Each of the two supports under a deck-mounted water probe stands on a base that spreads its load on a thin plastic deck, in spray and sometimes salt water. From the base's centre, two stainless tubes, 20 mm in diameter with 1.5 mm walls, are welded on at y ±36, and four M4 screws enter the deck at x ±11, y ±90. In waves each tube pushes or pulls with up to 50 N. A rubber sheet lies under the base and must be pressed evenly. The product is made 100 times a year and uses two of these.

The tubes are stainless and welded on, so the base is stainless 316 too, laser cut from 3 mm plate.

It measures 42 x 204 mm with 4 mm corners. That puts 10 mm of plate beyond the screws' centres at the long edges and 12 mm at the ends, enough to press the rubber beyond each screw.

The worst load is a pull, when only the screws hold the plate down. A tube stands 54 mm inboard of its screws, so the moment is 50 x 54 = 2,700 N mm. The section there, less a 4 mm hole, has a modulus of 38 x 3²/6 = 57 mm³. The stress is 47 MPa, low for this steel.

That 4 mm hole lies under each tube. It vents the tube, which is otherwise closed by the weld. The screw holes are 5 mm, so a frame that has moved in welding still fits the deck. The plate is passivated after welding.

The part in build123d (millimetres):

```python
"""Cradle foot."""

from build123d import *

FOOT = (42, 204, 3)
FOOT_HOLES = (11, 90)
POST_Y = 36
SIDES = (-1, 1)  # port, starboard
FOOT_BORES = [(a * FOOT_HOLES[0], b * FOOT_HOLES[1], 5) for a in SIDES for b in SIDES]


def pierced(outline, opening, holes, thickness):
    """A flat piece with an opening and round holes (x, y, diameter)."""
    with BuildPart() as plate:
        with BuildSketch():
            add(outline)
            if opening:
                add(opening, mode=Mode.SUBTRACT)
            for x, y, d in holes:
                with Locations((x, y)):
                    Circle(d / 2, mode=Mode.SUBTRACT)
        extrude(amount=thickness)
    return plate.part


def foot_plan():
    with BuildSketch() as outline:
        RectangleRounded(*FOOT[:2], 4)
    return outline.sketch


drilled = True

vents = [(0, s * POST_Y, 4) for s in SIDES]  # under the posts, for welding

result = pierced(foot_plan(), None, vents + FOOT_BORES * drilled, FOOT[2])
```
